- Closes the gap between a sliding tool table and the fixed steel strip that it runs along. One sits on each end of the table; 200 a year.
- Datum: the table's end face, with z = 0 at its underside. The table is 68 mm wide and 10 mm thick.
- Two M3 threads in that face at y = ±20, z = 5.
- The strip is 54 mm wide, with its top at z = -1.2. The fixed body's walls end at z = -6. Neither may be touched.
- A strip clamp comes within 20 mm of the end face at the end of the stroke.
- Small screws and chips fall on it. It carries no other load.

At 200 a year a mould does not pay, so the cap is sintered from nylon powder. That also makes its channel and deep screw holes free of extra work.

The outside is a wedge, 17 mm long and as wide as the table. It slopes from 9.5 mm high at the table down to 1 mm, so chips are pushed aside. The length leaves 3 mm to the strip clamp.

Underneath, a channel 55 mm wide passes over the strip with 0.5 mm of air above it and at each side. A leg on each side reaches down to z = -5.5, half a millimetre above the body's walls. This keeps chips out but is no seal.

The screw heads sit in pockets that open through the slope, on 4 mm of nylon, so M3 x 10 screws reach 6 mm into the table.

The model, in build123d:

```python
"""Z end cap."""

from dataclasses import dataclass
from functools import cache
from build123d import *

CLEARANCE = {3: 3.4, 4: 4.5, 5: 5.5, 6: 6.6, 8: 9}
COUNTERBORE = {3: 6, 4: 7.5, 5: 10, 6: 11, 8: 14}
LEAD_IN = 0.5
REAM_UP_TO, REAM_STOCK, REAM_RUN_OUT = 10, 0.2, 1
Z_WIDTH, Z_WALL_H, Z_STRIP_SEAT = 54, 33, 37
SLIDER_W = 68
TABLE_SEAT = 39
TABLE_T = 10
SLIDER_GAP = 0.5
END_CAP_L, END_CAP_SPAN, END_CAP_SEAT = 17, 40, 4
STRIP_T = 0.8
WAYS = {"+X": (1, 0, 0), "-X": (-1, 0, 0), "+Y": (0, 1, 0), "-Y": (0, -1, 0), "+Z": (0, 0, 1), "-Z": (0, 0, -1)}
STANDING = (Align.CENTER, Align.CENTER, Align.MIN)
HANGING = (Align.CENTER, Align.CENTER, Align.MAX)


def pair(span):
    return (-span / 2, span / 2)


@dataclass
class Holes:
    """Like holes in the face that looks along `face` at `level`; `spots` are their other two coordinates."""

    face: str
    level: float
    spots: list
    d: float
    depth: float
    through: bool = True
    fit: bool = False  # H7, with a lead-in
    tap: float = 0
    tap_depth: float = 0
    sink_d: float = 0
    sink_depth: float = 0
    cone_d: float = 0
    far_lead_in: bool = False  # the pin comes in from the other side
    travel: float = 0  # a slot is this much longer than wide
    toward: tuple = ()  # the spot that the slot points at

    @property
    def reamed(self):
        return self.fit and self.d <= REAM_UP_TO

    @property
    def drill(self):
        return round(self.d - REAM_STOCK, 1) if self.reamed else self.d

    def on_face(self, spot):
        k = "XYZ".index(self.face[1])
        return (*spot[:k], self.level, *spot[k:])

    @property
    def mouths(self):
        return [self.on_face(spot) for spot in self.spots]

    def slot(self, wider=0):
        """The slot's outline on its face."""
        middle = Vector(self.mouths[0])
        with BuildSketch(Plane(middle, Vector(self.on_face(self.toward)) - middle, WAYS[self.face])) as outline:
            SlotCenterToCenter(self.travel, self.d + 2 * wider)
        return outline.sketch


def cleared(face, level, spots, m, depth, sink=0):
    return Holes(face, level, spots, CLEARANCE[m], depth, sink_d=COUNTERBORE[m] if sink else 0, sink_depth=sink)


def cut_holes(groups):
    """Cuts the holes in the part that is being built."""
    for holes in groups:
        if holes.travel:
            extrude(holes.slot(), amount=-holes.depth, mode=Mode.SUBTRACT)
            extrude(holes.slot(LEAD_IN), amount=-LEAD_IN, taper=45, mode=Mode.SUBTRACT)
            continue
        with Locations(*[Plane(mouth, z_dir=WAYS[holes.face]) for mouth in holes.mouths]):
            if holes.sink_d:
                CounterBoreHole(holes.d / 2, holes.sink_d / 2, holes.sink_depth, holes.depth)
            elif holes.cone_d:
                CounterSinkHole(holes.d / 2, holes.cone_d / 2, holes.depth, 90)
            else:
                Hole(holes.d / 2, holes.depth)
            if holes.fit:
                Cone(holes.d / 2, holes.d / 2 + LEAD_IN, LEAD_IN, align=HANGING, mode=Mode.SUBTRACT)
            if holes.far_lead_in:
                with Locations((0, 0, -holes.depth)):
                    Cone(holes.d / 2 + LEAD_IN, holes.d / 2, LEAD_IN, align=STANDING, mode=Mode.SUBTRACT)
            if holes.tap:
                Hole(holes.tap / 2, holes.tap_depth)
            if holes.reamed and not holes.through:
                Hole(holes.drill / 2, holes.depth + REAM_RUN_OUT)


SLIDER_WING, STRIP_WAY = Z_WALL_H + SLIDER_GAP, Z_WIDTH + 2 * SLIDER_GAP
END_CAP_SPOTS = [(y, TABLE_T / 2) for y in pair(END_CAP_SPAN)]
END_CAP_HOLES = {"screws": cleared("+X", END_CAP_L, END_CAP_SPOTS, 3, END_CAP_L, END_CAP_L - END_CAP_SEAT)}


@cache
def make_z_end_cap():
    """A wedge on each end of the table, which closes the gap over the strip without touching it."""
    low, roof = SLIDER_WING - TABLE_SEAT, Z_STRIP_SEAT + STRIP_T + SLIDER_GAP - TABLE_SEAT
    with BuildPart() as cap:
        with BuildSketch(Plane.XZ):
            Polygon((0, low), (END_CAP_L, low), (END_CAP_L, 1), (END_CAP_L - 2, 3), (0, TABLE_T - 0.5), align=None)
        extrude(amount=SLIDER_W / 2, both=True)
        with Locations((END_CAP_L / 2, 0, roof)):
            Box(END_CAP_L, STRIP_WAY, TABLE_T, align=HANGING, mode=Mode.SUBTRACT)
        cut_holes(END_CAP_HOLES.values())
    return cap.part


result = make_z_end_cap()
```
